Please design the nut that pulls a processor cooler down on the socket's M4 x 0.7 studs. There are four on each cooler, so 120,000 a year.

Use the nut's bearing shoulder as datum. Below it come a 1 mm washer, 8 mm across with a 5.4 mm bore, and a steel collar. The collar's bore is 5.6 mm down to 2.85 mm, then 6.4 mm down to 8.5 mm. The stud has a shoulder that must stop the nut's lower end at 8.5 mm.

The nut is dropped in from above. Afterwards it must rise 4.9 mm when undone and go no further. It is tightened to 1.4 N m by a long T30 blade that the fitter guides from 100 mm above. The socket's spring pulls with up to 450 N.

The nut has to pass a 5.6 mm bore once and never again. Its 5.2 mm shank goes in straight, and the last 1.5 mm is then flared to 6 mm inside the wider part of the collar. Lifted 4.9 mm, the flare meets the collar's step.

To make flaring possible, the tail is bored to 4.2 mm, which leaves a 0.5 mm wall. That wall also stops on the stud. At 1.4 N m the thread pulls about 1.4 / (0.2 x 0.004) = 1,750 N, or some 240 MPa on the tail's 7.4 mm². Cold-worked steel should bear this, but it is the place to test.

The head is 8 mm in diameter, as wide as the washer, and 6.2 mm high. A cone at its mouth leads the blade into a T30 recess that ends 4.2 mm below the top. Below that, 9 mm of thread remains. Cold heading in C10C steel suits both the recess and the quantity; nickel plating protects it.

CAD program (CadQuery, mm):

```python
"""Nut. M4, for a stud of the LGA 3647 bolster plate. Its tail is flared inside the collar, and stops on the stud's shoulder."""

from math import cos, hypot, radians, sin
import cadquery as cq

thread = 4
t30_tip, t30_root = (3.3, 0.46), (1.85, 1.1)  # (radius of the corner, its fillet)
t30 = [(r * cos(radians(30 * i)), r * sin(radians(30 * i))) for i, (r, _) in enumerate([t30_tip, t30_root] * 6)]
nut_d, nut_h, nut_mouth, nut_socket = 8, 6.2, 1.2, 4.2
shank_d = 5.2
shank_l = 8.5
flare_d = 6
flare_l = 1.5
flare_stock = 0.13
tail_bore = 4.2


def turned(profile):
    """A round body about z from corners (radius, z)."""
    return cq.Workplane("XZ").polyline(profile).close().revolve(360, (0, 0, 0), (0, 1, 0))


def nut_head():
    r = nut_d / 2
    return [(shank_d / 2, 0), (r - 0.2, 0), (r, 0.2), (r, nut_h), (r - 0.4, nut_h), (2.9, nut_h - nut_mouth), (0, nut_h - nut_mouth)]


def socket():
    """The six-lobed drive, with rounded tips and roots."""
    body = cq.Workplane("XY", origin=(0, 0, nut_h - nut_socket)).polyline(t30).close().extrude(nut_socket)
    for r, fillet in (t30_tip, t30_root):
        body = (
            body.edges("|Z")
            .filter(lambda e: abs(hypot(e.Center().x, e.Center().y) - r) < 0.01)
            .fillet(fillet)
        )
    return body


flared = True

spread, stretch = ((flare_d - shank_d) / 2, 0) if flared else (0, flare_stock)
end, root = -shank_l - stretch, flare_l - shank_l
nut = (
    turned([(0, root), (tail_bore / 2, root), (tail_bore / 2 + spread, end), (shank_d / 2 + spread, end), (shank_d / 2, root), *nut_head()])
    .cut(socket())
    .faces("<Z")
    .workplane(origin=(0, 0, 0))
    .hole(thread)
)

result = nut
```
